- Keeps rain that runs down the back of a steel mailbox out of the gap above its rear door.
- Fixed to a flat steel panel, 310 mm wide, between side walls 310.7 apart that stand 14 mm past the panel's face. It should not stick out beyond them.
- The door is 305 wide. Its top edge is 15 mm below this part's datum, a level line on the panel, and its outer face is 4.9 mm from the panel. It swings outward and down about its bottom edge.
- No load but water and the odd knock.
- Outdoors, with road salt; coated together with the panel. 1,500 a year.

Water has to leave the panel above the door and drop clear of its face. A strip with one bend does this: a 20 mm leg lies on the panel for spot welds, and a 17 mm leg slopes out and down at 45°.

The slope ends 13.6 mm from the panel, just inside the 14 of the side walls and 8.7 beyond the door's face. Its lowest corner is 2.3 mm above the door's top edge. The door turns about its bottom, so its top moves outward with almost no rise and passes underneath.

At 308 mm the strip is wider than the door and still leaves over 1 mm to each wall. Nothing loads it, so 1.9 mm galvanised steel will do. It is laser cut, bent once, welded on and powder coated with the panel.

CAD program (CadQuery, mm):

```python
"""Rain lip."""

import math

import cadquery as cq

T14 = 1.9
LEDGE_W = 308
RAIN_LEG = 20
RAIN_L = 17
RAIN_SLOPE = 45

slope = math.radians(RAIN_SLOPE)
end_y = T14 / 2 + RAIN_L * math.cos(slope)
end_z = -RAIN_L * math.sin(slope)
# half the sheet's thickness, square to the sloping leg
dy = T14 / 2 * math.sin(slope)
dz = T14 / 2 * math.cos(slope)
# height of the sharp bend corners above and below the middle line's corner
corner_z = T14 / 2 * math.tan(math.radians(90 - RAIN_SLOPE) / 2)

lip = (
    cq.Workplane("YZ")
    .polyline(
        [
            (0, RAIN_LEG),
            (0, -corner_z),
            (end_y - dy, end_z - dz),
            (end_y + dy, end_z + dz),
            (T14, corner_z),
            (T14, RAIN_LEG),
        ]
    )
    .close()
    .extrude(LEDGE_W / 2, both=True)
)

# the bend: inside radius T14, outside radius one thickness more
lip = lip.edges(cq.selectors.NearestToPointSelector((0, T14, corner_z))).fillet(T14)
lip = lip.edges(cq.selectors.NearestToPointSelector((0, 0, -corner_z))).fillet(2 * T14)

result = lip
```
